Behind the goal of a toy football table, a tray must catch a 36 mm, 9 g ball shot in at up to 5 m/s, and keep it ready to be picked out. From the goal wall's back face and lower edge, the room is 46 mm deep to the end wall and 100 mm high, and it is free below. From 60 mm up, a sloping board cuts off its far corner, and leaves 30 mm of depth at the top. The goal mouth is 110 mm wide, from 38.5 to 91.5 mm up. The hand opening in the end wall is 88 mm wide, from 13 to 53 mm up. The goal wall has two 4 mm holes, 9 mm deep, at ±66 mm from the middle and 22 mm up. Make 100,000 a year.

The goal wall and end wall can close two sides, so the tray is a sleeve between them, moulded in HIPS with 2 mm walls, 1° of draft and one straight pull. It is 45.5 mm long, because a sleeve of the full 46 mm that came out slightly over size, or sat on thick glue, would hold the end wall off its joints.

The room is 116 mm wide at the goal. A hood above the hand opening stands 9 mm in from the end wall, and from there leans back toward the goal at 42° from vertical. A level shot that bounced perfectly would leave it 6° from straight down. Between sill and hood, 3.8 mm remain beyond the ball.

The floor lies 24 mm below the walls' lower edge and carries 15 mm of foam, so a resting ball is wholly under the sill and its centre is lower than the hand opening. The 36 mm ball can't pass under the walls, even where it presses the foam flat. The floor is dished by 6 mm, and the foam follows it, which leads the ball toward the middle. A ball that the foam stops at a side wall has its centre 40 mm from the middle, still behind the 88 mm opening.

A bare floor would lose a hard shot through the hand opening. A bounce of 22 mm lifts the whole ball above the opening's lower edge, and takes only 0.66 m/s off the floor. A 5 m/s ball that keeps half its speed at the hood and half at a bare floor still has 1.25 m/s, even without what its fall adds. So the floor is lined with slow-recovery foam, a self-adhesive strip of 45 × 108 mm, stuck in before the tray goes on the goal wall. The ball falls up to 65 mm from the goal to the foam, and so brings up to 34 mJ, which the foam takes up in 8 mm if it yields at 10 kPa. That is about half of its 15 mm, so the ball doesn't strike through to the floor. The foam may give back at most 5% in a ball rebound test. The ball's 2.5 m/s is worth 319 mm of height, which the fall makes 384 mm, and 5% of that lifts it 19 mm, 3 mm less than it needs to get out. The lined tray must be tried with 5 m/s shots before the mould is made.

Two ears, 12 × 40 mm, are glued to the goal wall. A 3.9 mm stud on each, 7 mm long, sets the position.

The model, in FreeCAD:

```python
"""Pocket. x = 0 is the goal wall's back face, and z = 0 lies 98 mm below that wall's lower edge."""

from math import radians, tan
import FreeCAD as App
import Part
from FreeCAD import Vector

TIGHT = 0.1
SLIP = 0.2
DRAFT = 1
GOAL_X = 280
END_X = 344
OPENING_H = 40
OPENING_Z = 131
BOARD_T = 9
POCKET_W = END_X - GOAL_X - 2 * BOARD_T
END_GAP = 0.5  # the sleeve ends short of the end wall, so that oversize or glue can't hold that wall off its joints
SLEEVE_L = POCKET_W - END_GAP
POCKET_L, POCKET_T, POCKET_R, ROOF_Z = 116, 2, 4, 192
FLOOR_Z, DISH = 74, 6  # under 15 mm of foam, the floor lies so deep that a resting ball's centre is below the opening, and leads the ball toward the middle
HOOD_PROUD, HOOD_Z, HOOD_LEAN = 9, 156, 42  # a hood over the opening turns a shot down
EAR_W, EAR_H, EAR_Z, STUD_D, STUD_L = 12, 40, 120, 4, 7  # two ears are glued to the goal wall, and a stud on each enters it
STUD_Y = (POCKET_L + EAR_W) / 2 + POCKET_T


def fillet_along_x(shape, radius):
    """Round the edges that run along x."""
    edges = [e for e in shape.Edges if abs(e.tangentAt(e.FirstParameter).x) > 0.99]
    return shape.makeFillet(radius, edges)


def pocket_body(wall):
    """The room of a pocket, grown by a wall. It is open to the goal wall at x = 0, and under its hood to the end wall."""
    y, top, lean = POCKET_L / 2 + wall, ROOF_Z + wall, radians(HOOD_LEAN)
    x, lintel, knee = POCKET_W - HOOD_PROUD + wall, OPENING_Z + OPENING_H / 2 + wall, HOOD_Z + wall * tan(lean / 2)
    side_z = FLOOR_Z + DISH - wall
    corners = [Vector(0, -y, side_z), Vector(0, -y, top), Vector(0, y, top), Vector(0, y, side_z)]
    sides = [Part.LineSegment(a, b).toShape() for a, b in zip(corners, corners[1:])]
    floor = Part.Arc(corners[3], Vector(0, 0, FLOOR_Z - wall), corners[0]).toShape()
    outline = Part.Face(Part.Wire(sides + [floor]))
    block = fillet_along_x(outline.extrude(Vector(SLEEVE_L, 0, 0)), POCKET_R + wall)
    section = min(block.Faces, key=lambda f: f.CenterOfMass.x).OuterWire
    end = section.makeOffset2D(-SLEEVE_L * tan(radians(DRAFT)), join=2)
    end.translate(Vector(SLEEVE_L, 0, 0))
    profile = [(POCKET_W, lintel), (POCKET_W, top), (x - (top - knee) * tan(lean), top), (x, knee), (x, lintel + SLIP)]
    points = [Vector(px, -POCKET_L, pz) for px, pz in profile]
    above_hood = Part.Face(Part.makePolygon(points + points[:1])).extrude(Vector(0, 2 * POCKET_L, 0))
    return Part.makeLoft([section, end], True, True).cut(above_hood)


ears_w = 2 * STUD_Y + EAR_W
ears = fillet_along_x(
    Part.makeBox(POCKET_T, ears_w, EAR_H, Vector(0, -ears_w / 2, EAR_Z - EAR_H / 2)),
    POCKET_R,
)
stud_r = (STUD_D - TIGHT) / 2
studs = [
    Part.makeCone(stud_r, stud_r - STUD_L * tan(radians(DRAFT / 2)), STUD_L, Vector(0, y, EAR_Z), Vector(-1, 0, 0))
    for y in (-STUD_Y, STUD_Y)
]
pocket = pocket_body(POCKET_T).multiFuse([ears] + studs).cut(pocket_body(0)).removeSplitter()

result = pocket
Part.show(result)
```
